- Drives one edge of a link track on a small robot, as the motor-side half of a sprocket.
- Track: pins 7.7 mm apart, in round knuckles of 1.7 mm radius. Gaps for the teeth reach 3 mm in from its edge and are open there; the disc's middle runs 1.3 mm in from that edge. The track wraps the sprocket by only 33° and must not climb out at 38 N of pull.
- The track's outer face lies 3.3 mm outside its pins and must stay below a deck 30.5 mm above the axis.
- The shaft turns at up to 150 rpm; the track should then run at 0.35 m/s or more.
- Hub: 10 mm round with two flats 8.4 apart, torque 0.93 N m.
- Three M3 pillars at radius 11, 120° apart, carry a second disc whose teeth must stand in step with these.
- Yearly need: 6,000. Dry, dusty floors.

Twenty teeth pass 154 mm a turn, or 0.385 m/s at 150 rpm. Their pitch radius is 24.6 mm, so the track's outer face reaches 27.9 mm and clears the deck's level by 2.6.

With less than two links in mesh, the tooth shape matters most. Each gap has a round seat of 1.85 mm radius for the knuckle. The flanks start at 15°, which puts the push 6° off the track's line, so friction of about 0.11 is enough to stop a knuckle climbing. Further out they curve away along the path of a knuckle swinging about its neighbour. The tips are rounded by 1 mm, and the disc is 53 mm over its teeth.

It is stamped from 2 mm 5052-H32, then tumbled and anodised. In the track's gaps that leaves 0.7 mm to the link on one side; the other side is open. The hub opening is 10.2 mm with flats 8.6 apart. Three windows lighten the disc and leave spokes for the pillar screws. A 2.5 mm index hole takes a pin that sets both discs in step.

CAD program (FreeCAD, mm):

```python
"""Inner toothed disc."""

import FreeCAD as App
import Part
from FreeCAD import Vector
from math import acos, atan2, cos, degrees, pi, radians, sin

DISC_T = 2
DISC_HOLE, INDEX_R, INDEX_HOLE, WINDOW_CORNER = 3.2, 17, 2.5, 1
PITCH = 7.7
KNUCKLE_R = 1.7
TEETH, SPROCKET_D, TOOTH_TIP_R = 20, 53, 1
TOOTH_FLANK = 15  # at the seat; it presses 6 degrees off the track's line, within friction, so that a knuckle can't climb it
PITCH_R = PITCH / 2 / sin(pi / TEETH)
SEAT_R = KNUCKLE_R + 0.15
SPROCKET_BOLTS_R, SPROCKET_WINDOW = 11, (13.5, 19.5, 66)
DRIVE_D = 10
DRIVE_AF = 8.4
DRIVE_PLAY = 0.2

O = Vector(0, 0, 0)
Z = Vector(0, 0, 1)


def polar(centre, radius, angle):
    return centre + Vector(radius * cos(radians(angle)), radius * sin(radians(angle)), 0)


def disc_piercing(bolts_r, window):
    """Three windows, a pillar hole on each spoke, and the index hole."""
    inner, outer, angle = window
    one = Part.makeCylinder(outer, DISC_T, O, Z, angle).rotated(O, Z, 60 - angle / 2)
    one = one.cut(Part.makeCylinder(inner, DISC_T))
    one = one.makeFillet(WINDOW_CORNER, [e for e in one.Edges if e.BoundBox.ZLength > DISC_T / 2])
    piercing = [Part.makeCylinder(INDEX_HOLE / 2, DISC_T, Vector(INDEX_R, 0, 0))]
    for a in (0, 120, 240):
        piercing.append(one.rotated(O, Z, a))
        piercing.append(Part.makeCylinder(DISC_HOLE / 2, DISC_T, polar(O, bolts_r, a)))
    return piercing


def toothed_face():
    """A round seat for each knuckle, and steep flanks that curve away as a knuckle swings in about its neighbour."""
    seat = Vector(PITCH_R, 0, 0)
    flank_r = PITCH - SEAT_R
    flank = polar(seat, PITCH, 90 + TOOTH_FLANK)  # centre of the flank's arc

    # The tip's rounding touches the flank and the disc's rim from inside
    rim_r = SPROCKET_D / 2
    d, a, b = flank.Length, rim_r - TOOTH_TIP_R, flank_r - TOOTH_TIP_R
    tip_angle = degrees(atan2(flank.y, flank.x) - acos((a**2 + d**2 - b**2) / (2 * a * d)))
    tip = polar(O, a, tip_angle)
    start = TOOTH_FLANK - 90
    end = degrees(atan2(tip.y - flank.y, tip.x - flank.x))

    # Ends and middles of the arcs, from the seat out to the rim
    half = [
        polar(flank, flank_r, start),
        polar(flank, flank_r, (start + end) / 2),
        polar(flank, flank_r, end),
        polar(tip, TOOTH_TIP_R, (end + tip_angle) / 2),
        polar(O, rim_r, tip_angle),
    ]
    gap = [Vector(p.x, -p.y, 0) for p in reversed(half)]
    gap += [Vector(PITCH_R - SEAT_R, 0, 0)] + half + [polar(O, rim_r, 180 / TEETH)]

    points = []
    for i in range(TEETH):
        turn = App.Rotation(Z, i * 360 / TEETH)
        points += [turn.multVec(p) for p in gap]
    points.append(points[0])
    arcs = [Part.Arc(*points[i:i + 3]).toShape() for i in range(0, len(points) - 1, 2)]
    return Part.Face(Part.Wire(arcs))


disc = toothed_face().extrude(Vector(0, 0, DISC_T))

# Turned so that the cylinder's seam falls outside the flats
drive = Part.makeCylinder((DRIVE_D + DRIVE_PLAY) / 2, DISC_T).rotated(O, Z, 90)
drive_w = DRIVE_AF + DRIVE_PLAY
drive = drive.common(Part.makeBox(2 * DRIVE_D, drive_w, DISC_T, Vector(-DRIVE_D, -drive_w / 2, 0)))

result = disc.cut(disc_piercing(SPROCKET_BOLTS_R, SPROCKET_WINDOW) + [drive])
Part.show(result)
```
